In a 500 kVA oil transformer, the inner end of each 400 V coil must be brought out to the star point, carrying 722 A in hot oil. The coil is copper foil 540 mm high, starting about 102 mm from the coil's axis; an earthed steel clamp lies 30 mm above the foil's top edge and reaches 140 mm out from the axis, and the star point's flat bar has its outer face at 154 mm, between 60 and 100 mm above the foil. We make 600 a year.

Current has to be gathered over the whole height of the foil, so the lead runs down all 540 mm of its edge and is welded along it. I use copper bar 40 x 8 mm: 722/320 = 2.3 A/mm², near the density in a winding.

The clamp blocks the way straight up. The bar therefore turns outward under it, 12 to 20 mm above the foil, which leaves 10 mm to the steel. It turns up again with its inner face at 154 mm, 14 mm clear of the clamp's edge and flat against the star bar. It ends 100 mm above the foil, so the two lap over 40 mm for brazing.

Two bends with an inside radius of 10 mm make the whole shape from plain flat bar. It has no holes, and in oil the copper stays bare.

The part in FreeCAD (millimetres):

```python
"""Start lead."""

import FreeCAD as App
import Part
from FreeCAD import Vector

BEND_R = 4
LV_COIL = (252, 202, 540)
LV_BUSHING_X = 160
TANG_T = 12
RISER_W = 40
RISER_T = 8
START_LEAD = (106, 24)
LEAD_LAP = (60, 100)


def bend_edges(shape, corners):
    """The edges across the bar at these (x, z) corners."""
    spots = [Vector(cx, START_LEAD[1], cz) for cx, cz in corners]
    return [e for e in shape.Edges if any(e.CenterOfMass.distanceToPoint(p) < 1e-3 for p in spots)]


at = START_LEAD
face = LV_BUSHING_X - TANG_T / 2

x, out = at[0] + RISER_T / 2, face + RISER_T
y = at[1] - RISER_W / 2
radius = max(BEND_R, RISER_T + 2 * (RISER_T >= 6))

corners = [
    (x, -LV_COIL[2]),
    (x, 12),
    (out, 12),
    (out, LEAD_LAP[1]),
    (face, LEAD_LAP[1]),
    (face, 12 + RISER_T),
    (x - RISER_T, 12 + RISER_T),
    (x - RISER_T, -LV_COIL[2]),
]
profile = Part.makePolygon([Vector(cx, y, cz) for cx, cz in corners + corners[:1]])
piece = Part.Face(profile).extrude(Vector(0, RISER_W, 0))

# inside, then outside of the two bends
piece = piece.makeFillet(radius, bend_edges(piece, [corners[1], corners[5]]))
piece = piece.makeFillet(radius + RISER_T, bend_edges(piece, [corners[2], corners[6]]))

result = piece
Part.show(result)
```
